A toy robot's head wants two bright metal ears, like small horns. The head is a round steel cup, 0.25 mm thick and 14.3 mm in outside radius, painted before the ears go on. Each ear sits in a 2.1 mm hole square to the wall, and the inside is open to tools at that stage.

Measured from the head's axis, the ear must show clearly beyond the cap's brim, which ends at 16.6 mm. The brim lies 5.5 mm above the ear's own axis. The ear carries nothing, but fingers will push and twist it, so it must stay tight and have no sharp edge. Dry indoor use; 32,000 pieces a year.

Brass C260 gives the bright colour without plating and flows well in a header, which suits a small stud at 32,000 a year.

The shank is 2.7 mm thick, so it leaves a shoulder round the 2.1 mm hole. It stands out 6.2 mm, to 20.5 mm from the head's axis, well past the brim. A 4.7 mm flange, 0.6 mm thick, flares from the shank through a 0.7 mm radius, and its rim is rounded for fingers. The end is hollow, with a 1.5 mm bore and a mouth of 2.5 mm, for the look of a horn.

Behind the shoulder a 2 mm peg passes through the wall and is riveted over inside to 2.8 mm. Because the wall curves away, the rivet's edge meets it 0.32 mm behind the shoulder, not 0.25, and the peg's grip is that long.

The part in build123d (millimetres):

```python
"""Ear. A flared, hollow-ended brass stud; its peg is riveted over inside the head.
The origin is at the shoulder, 14.3 mm from the head's axis, and z points out of the head."""

import math
from build123d import *

TIN = 0.25
HEAD_R = 14.3
EAR_SPAN = 41
EAR_D = 2.7
EAR_FLANGE_D = 4.7
EAR_FLANGE_T = 0.6
EAR_BORE, EAR_BORE_L, EAR_MOUTH_D, EAR_FLARE = 1.5, 3, 2.5, 0.7
EAR_PEG_D = 2
EAR_TAIL_D = 2.8
EAR_TAIL_T = 0.5
BELOW = (Align.CENTER, Align.CENTER, Align.MAX)
ABOVE = (Align.CENTER, Align.CENTER, Align.MIN)


def inside_head(x):
    """Level of the inside of the head's wall, x to the side of a place on its outside; negative is inward."""
    return math.sqrt((HEAD_R - TIN) ** 2 - x * x) - HEAD_R


EAR_L = EAR_SPAN / 2 - HEAD_R
EAR_GRIP = -inside_head(EAR_TAIL_D / 2)
riveted = True

peg = EAR_GRIP + (0 if riveted else EAR_TAIL_T * (EAR_TAIL_D / EAR_PEG_D) ** 2)
with BuildPart() as ear:
    Cylinder(EAR_D / 2, EAR_L, align=ABOVE)
    with Locations((0, 0, EAR_L)):
        Cylinder(EAR_FLANGE_D / 2, EAR_FLANGE_T, align=BELOW)
    fillet(ear.edges().filter_by(GeomType.CIRCLE).group_by(SortBy.RADIUS)[0].sort_by(Axis.Z)[-1], EAR_FLARE)
    fillet(ear.edges().filter_by(GeomType.CIRCLE).group_by(SortBy.RADIUS)[-1], 0.25)
    with Locations((0, 0, EAR_L)):
        CounterSinkHole(EAR_BORE / 2, EAR_MOUTH_D / 2, EAR_BORE_L, 90)
    Cylinder(EAR_PEG_D / 2, peg, align=BELOW)
    if riveted:
        with Locations((0, 0, -peg)):
            Cylinder(EAR_TAIL_D / 2, EAR_TAIL_T, align=BELOW)

result = ear.part
```
